This plate is the base of a small indoor robot car and carries its four wheel drives. Datum: middle of the four wheels, x forward, y left.

- Drive brackets underneath: M3 screws at x ±52.5 and ±82.5, y ±58.5 and ±82.5.
- Wheels: 65 mm across, axles at x ±67.5, inner faces at y ±97.5. They rise past the plate.
- Four M3 standoffs on top at (±24.5, ±29).
- Battery on top, 110 x 35 x 25 mm, strapped down; its leads pass through.
- Optional controller underneath, 3 mm screws at (-12.5, 24.5), (-11.3, -23.8), (39.5, 19.4), (39.5, -8.6).
- Four 16 mm square adhesive pads underneath at (76.5, ±26) and (-58.5, ±26).
- Must touch a wall ahead before the wheels do.
- Load per wheel: 16 N up at y 122, 11 N sideways 61 mm below.
- 1,000 a year.

The wheels rise past the plate, so its width is fixed first: 190 mm leaves 2.5 mm to each wheel. The nose bows out to x 115, ahead of the tyres at x 100.

One wheel puts 16 x 63.5 + 11 x 61 = 1,690 N mm into its ear at the inner bracket screws. Slots leave about 42 mm of width there, so 2 mm sheet sees about 60 MPa. 6061-T6 yields at about 276 MPa. A laser cuts the outline and every opening in one setting, two holes are then countersunk, and black anodising protects it.

The sides are cut in to a 90 mm waist to give access from the side. Each ear has eight slots, 4 mm wide. The bracket screws sit in the ends of four of them, with 5.6 mm heads bridging the slot. Two 86 mm cross slots take the battery strap, up to 10 mm wide and led beside the lead hole. With the battery 10 mm forward, the 12 mm hole behind it passes the leads. Its bare edge could chafe through them and short the battery, so a slit rubber grommet for 2 mm sheet, at most 16 mm across, lines it. Between its rim at y 8 and the adhesive pads at y 18 the strap has its 10 mm. An arrow-shaped opening shows the front. Further small holes are spare fixing points.

Two of the controller's screws, at (39.5, 19.4) and (39.5, -8.6), come under the battery, where a 2.4 mm head or nut would press into it. Both holes are therefore countersunk from above, 90° and 6.4 mm across, for flush M3 countersunk screws. The countersinks go 1.6 mm deep and leave 0.4 mm of straight hole.

CAD program (FreeCAD, mm):

```python
"""Lower deck: x and y as in the brief, z up from the plate's underside, 28.5 mm above the axles."""

import math
import FreeCAD as App
import Part
from FreeCAD import Vector

LENGTH = 200
WHEEL_D = 65
AXLE_X = (LENGTH - WHEEL_D) / 2
SHEET = 2  # thickness
STANDOFF_GRID = (49, 58)  # the Raspberry Pi's hole pattern
M3_CLEAR = 3.4
DECK_HALF, WAIST_HALF = 190 / 2, 90 / 2
LOWER_LENGTH, LOWER_TAIL = 195, 80  # on the centre line; the hollow tail lies that far behind the middle
BOW_HALF = 60  # half chord of the nose and the hollow tail
EAR_INNER = 47  # where an ear's inner edge meets its end
WAIST_SHORT, WAIST_LONG = 32, 39  # where the ears' inner edges meet the waist
EAR_CHAMFER, CORNER_R, TIP_R = 10, 4, 0.4
EAR_Y = 70.5
EAR_SLOTS = [((8, 6), (15, 12)), ((-0.5, 10), (-2, 19)), ((8, -7), (10.5, -0.5)), ((15, -12), (19, -2))]  # each twice, half a turn apart
LOWER_SPARE = (-11, 19.5)
SLOT_W = 4
SLOT_L = 86
BOARD_HOLE_D = 3
CENTRE_HOLE_D = 14
CABLE_HOLE_D = 12  # a rubber grommet lines it
LOWER_SLOTS_X = (-71.5, 96)
LOWER_CABLE_X = -55.5
EDGE_GRIDS = [(55, 82), (80, 81)]
UNO_HOLES, UNO_HOLE_D = [(13.97, 2.54), (15.24, 50.8), (66.04, 7.62), (66.04, 35.56)], 3.2  # Arduino Uno, from the board's corner
UNO_CORNER = (-26.5, 27)  # the board hangs under the plate
UNO_SUNK, UNO_SINK_D = UNO_HOLES[2:], 6.4  # these two come under the battery, so their screws lie flush
BOARD_HOLES = [(-28, 12.5), (-11, 4.5), (15, 0), (35.5, 0), (39, 12), (33, -9), (33, -24.5), (43.5, -24), (-32, -23.5)]
ARROW_TIP, ARROW_BACK, ARROW_HEEL, ARROW_BARB = (78, 0), (70, 10), (60, 17.5), (53, 15.5)  # half of the lower deck's opening
ARROW_THROAT, ARROW_NECK, ARROW_TAIL = (60.5, 10), (65.5, 2), (50, 2)
CORNERS = {"front left": (1, 1, 1, 0, 0), "front right": (1, -1, -1, 4, 0), "rear left": (-1, 1, -1, 0, 0), "rear right": (-1, -1, 1, 28, 2)}


def both_sides(points):
    """A half outline and its mirror image in the x axis, as one run."""
    return [*points, *[(x, -y) for x, y in reversed(points) if y]]


def line(*points):
    return Part.makePolygon([Vector(x, y, 0) for x, y in points]).Edges


def arc(*points):
    return [Part.Arc(*[Vector(x, y, 0) for x, y in points]).toShape()]


def sheet(edges):
    """The area inside a closed outline, as thick as the plate; the edges follow one another."""
    return Part.Face(Part.Wire(edges)).extrude(Vector(0, 0, SHEET))


def round_corners(solid, corners, radius):
    edges = [
        e for e in solid.Edges
        if any(math.hypot(e.CenterOfMass.x - x, abs(e.CenterOfMass.y) - y) < 0.01 for x, y in corners)
    ]
    return solid.makeFillet(radius, edges)


def round_hole(x, y, diameter):
    return Part.makeCylinder(diameter / 2, SHEET, Vector(x, y, 0))


def slot(a, b, width):
    """A slot whose round ends are centred on a and b."""
    along = (b - a).normalize() * (width / 2)
    across = Vector(-along.y, along.x, 0)
    return sheet([
        Part.Arc(a + across, a - along, a - across).toShape(),
        Part.LineSegment(a - across, b - across).toShape(),
        Part.Arc(b - across, b + along, b + across).toShape(),
        Part.LineSegment(b + across, a + across).toShape(),
    ])


def waist_holes(way, cable_x):
    """The round holes between the ears; way = -1 would mirror the board holes fore and aft."""
    holes = [round_hole(0, 0, CENTRE_HOLE_D), round_hole(cable_x, 0, CABLE_HOLE_D)]
    holes += [round_hole(way * x, y, BOARD_HOLE_D) for x, y in BOARD_HOLES]
    holes += [round_hole(way * (UNO_CORNER[0] + x), UNO_CORNER[1] - y, UNO_HOLE_D) for x, y in UNO_HOLES]
    for dx, dy in (STANDOFF_GRID, *EDGE_GRIDS):
        holes += [round_hole(i * dx / 2, j * dy / 2, M3_CLEAR) for i in (-1, 1) for j in (-1, 1)]
    return holes


def arrow_opening():
    halves = []
    for way in (1, -1):
        tip, back, heel, barb, throat, neck, tail = [
            (x, way * y)
            for x, y in (ARROW_TIP, ARROW_BACK, ARROW_HEEL, ARROW_BARB, ARROW_THROAT, ARROW_NECK, ARROW_TAIL)
        ]
        halves.append(arc(tip, back, heel) + line(heel, barb) + arc(barb, throat, neck) + line(neck, tail))
    left, right = halves
    arrow = sheet(left + line(*both_sides([ARROW_TAIL])) + right[::-1])
    return arrow.makeFillet(TIP_R, [e for e in arrow.Edges if e.BoundBox.ZLength > SHEET / 2])


nose, cut = LOWER_LENGTH - LOWER_TAIL, DECK_HALF - EAR_CHAMFER
bay = [(EAR_INNER, DECK_HALF), (WAIST_LONG, WAIST_HALF), (-WAIST_SHORT, WAIST_HALF), (-EAR_INNER, DECK_HALF)]
side = [(DECK_HALF, BOW_HALF), (DECK_HALF, cut), (cut, DECK_HALF), *bay, (-cut, DECK_HALF), (-DECK_HALF, cut), (-DECK_HALF, BOW_HALF)]
plate = sheet(
    line(*side)
    + arc((-DECK_HALF, BOW_HALF), (-LOWER_TAIL, 0), (-DECK_HALF, -BOW_HALF))
    + line(*[(x, -y) for x, y in reversed(side)])
    + arc((DECK_HALF, -BOW_HALF), (nose, 0), (DECK_HALF, BOW_HALF))
)
plate = round_corners(plate, bay, CORNER_R)

openings = []
for fore, left, *_ in CORNERS.values():
    ear = Vector(fore * AXLE_X, left * EAR_Y, 0)
    openings.append(round_hole(ear.x, ear.y, M3_CLEAR))
    for ends in EAR_SLOTS:
        for way in (1, -1):
            a, b = (ear + Vector(way * fore * x, way * left * y, 0) for x, y in ends)
            openings.append(slot(a, b, SLOT_W))
for x, y in both_sides([(AXLE_X + LOWER_SPARE[0], EAR_Y + LOWER_SPARE[1])]):
    openings.append(round_hole(x, y, M3_CLEAR))
for x in LOWER_SLOTS_X:
    reach = (SLOT_L - SLOT_W) / 2
    openings.append(slot(Vector(x, -reach, 0), Vector(x, reach, 0), SLOT_W))
openings += waist_holes(1, LOWER_CABLE_X)
openings.append(arrow_opening())
deck = plate.cut(openings)

sink_depth = (UNO_SINK_D - UNO_HOLE_D) / 2  # 90 degree countersink
for x, y in UNO_SUNK:
    place = Vector(UNO_CORNER[0] + x, UNO_CORNER[1] - y, SHEET - sink_depth)
    deck = deck.cut(Part.makeCone(UNO_HOLE_D / 2, UNO_SINK_D / 2, sink_depth, place))

result = deck
Part.show(result)
```
